A reducer's end stands exposed on the side of the robot's wrist, and it needs a smooth, tight cover. Heights run outward from the face of the reducer's flange, which is 204 mm across.

A round pilot, 160 mm across, rises 18 mm from that face and carries an O-ring 8 mm up. Twelve M8 screws hold the flange on a 182 mm circle, at 15° and every 30° on. Their heads and 16 mm washers rise 9.6 mm. The same circle has four M5 threads for the cover, at 0°, 90°, 180° and 270°. We also want an M10 plug on the axis.

The wrist gets knocked against stacks and sprayed with oil, IP54, and weight here costs lifting torque. 600 a year.

Knocks rule out thin sheet and weight rules out iron. I sand-cast the cover in A356 on one core, then turn its face and seat.

The seat is bored 160 mm to fit the pilot and squeeze its O-ring, with a lead-in so that the ring isn't cut. It is 20 mm deep, which leaves 2 mm over the reducer's end.

The M8 heads disappear in twelve pockets, 17 mm wide and 11 deep. On the 182 mm circle each lies midway between seat and rim, with 2.5 mm of wall on either side at most. The lead-in thins the inner wall to 1.5 mm at the face, and the draft thins the outer one to 2.1 mm at the pocket's floor.

The rim is 30 mm high. Its four M5 screws sit in counterbores 8 mm deep, so no head stands proud. The middle rises to 38 mm with a 10 mm top, which carries the plug's thread. The side has 1 mm of draft over the rim's height.

The model, in FreeCAD:

```python
"""Bend cover."""

import math

import FreeCAD as App
import Part
from FreeCAD import Vector


def polar(radius, angle, z=0):
    return Vector(radius * math.cos(math.radians(angle)), radius * math.sin(math.radians(angle)), z)


def ring(circle, count, start=0, z=0):
    return [polar(circle / 2, start + 360 * k / count, z) for k in range(count)]


CLEARANCE = {3: 3.4, 4: 4.5, 5: 5.5, 6: 6.6, 8: 9, 10: 11, 12: 13.5, 16: 17.5, 20: 22}
COUNTERBORE = {5: 10, 6: 11, 8: 15, 10: 18, 12: 20, 16: 26, 20: 40}
WASHER_D = 16
PLUG_L = 10

B_RED_FLANGE, B_RED_PILOT = 204, 160
B_CIRCLE = 182
BEND_COVER_H, BEND_RIM_H, BEND_SEAT_H = 38, 30, 20
BEND_COVER_SKIN = [(B_RED_FLANGE / 2, 0), (B_RED_FLANGE / 2 - 1, BEND_RIM_H, 4), (76, BEND_RIM_H, 4), (70, BEND_COVER_H, 6), (0, BEND_COVER_H)]  # radius, z
BEND_COVER_ROOM = [(0, 28), (62, 28, 5), (70, BEND_SEAT_H)]
SCREW_SIZE, SCREW_GRIP = 5, 22


def spun(profile):
    """A solid of revolution about z from corners (radius, z), or (radius, z, fillet)."""
    face = Part.Face(outlined(profile))
    return face.revolve(Vector(0, 0, 0), Vector(0, 0, 1), 360)


def outlined(corners):
    """A closed wire in the XZ plane through corners (x, z) or (x, z, fillet)."""
    points = [Vector(c[0], 0, c[1]) for c in corners]
    bends = []  # start, middle and end of each fillet, or the bare corner
    for i, corner in enumerate(corners):
        p = points[i]
        if len(corner) < 3:
            bends.append([p])
            continue
        r = corner[2]
        back = (points[i - 1] - p).normalize()
        ahead = (points[(i + 1) % len(points)] - p).normalize()
        half = back.getAngle(ahead) / 2
        inward = (back + ahead).normalize()
        tangent = r / math.tan(half)
        bends.append([p + back * tangent, p + inward * (r / math.sin(half) - r), p + ahead * tangent])
    edges = []
    for i, bend in enumerate(bends):
        if len(bend) == 3:
            edges.append(Part.Arc(*bend).toShape())
        edges.append(Part.LineSegment(bend[-1], bends[(i + 1) % len(bends)][0]).toShape())
    return Part.Wire(edges)


def drilled(d, depth, places):
    """Round holes going up from their places."""
    return [Part.makeCylinder(d / 2, depth, place) for place in places]


seat = B_RED_PILOT / 2
cover = spun([(seat + 1, 0), *BEND_COVER_SKIN, *BEND_COVER_ROOM, (seat, BEND_SEAT_H), (seat, 2)])

# Clearance holes for the screws, with counterbores
holes = drilled(COUNTERBORE[SCREW_SIZE], BEND_RIM_H - SCREW_GRIP + 1, ring(B_CIRCLE, 4, z=SCREW_GRIP))
holes += drilled(CLEARANCE[SCREW_SIZE], SCREW_GRIP + 2, ring(B_CIRCLE, 4, z=-1))
# Pockets in the joint face
holes += drilled(WASHER_D + 1, 11, ring(B_CIRCLE, 12, 15))
# Plug thread, through the top
holes += drilled(10, PLUG_L + 3, [Vector(0, 0, BEND_COVER_H - PLUG_L - 3)])

result = cover.cut(holes)
Part.show(result)
```
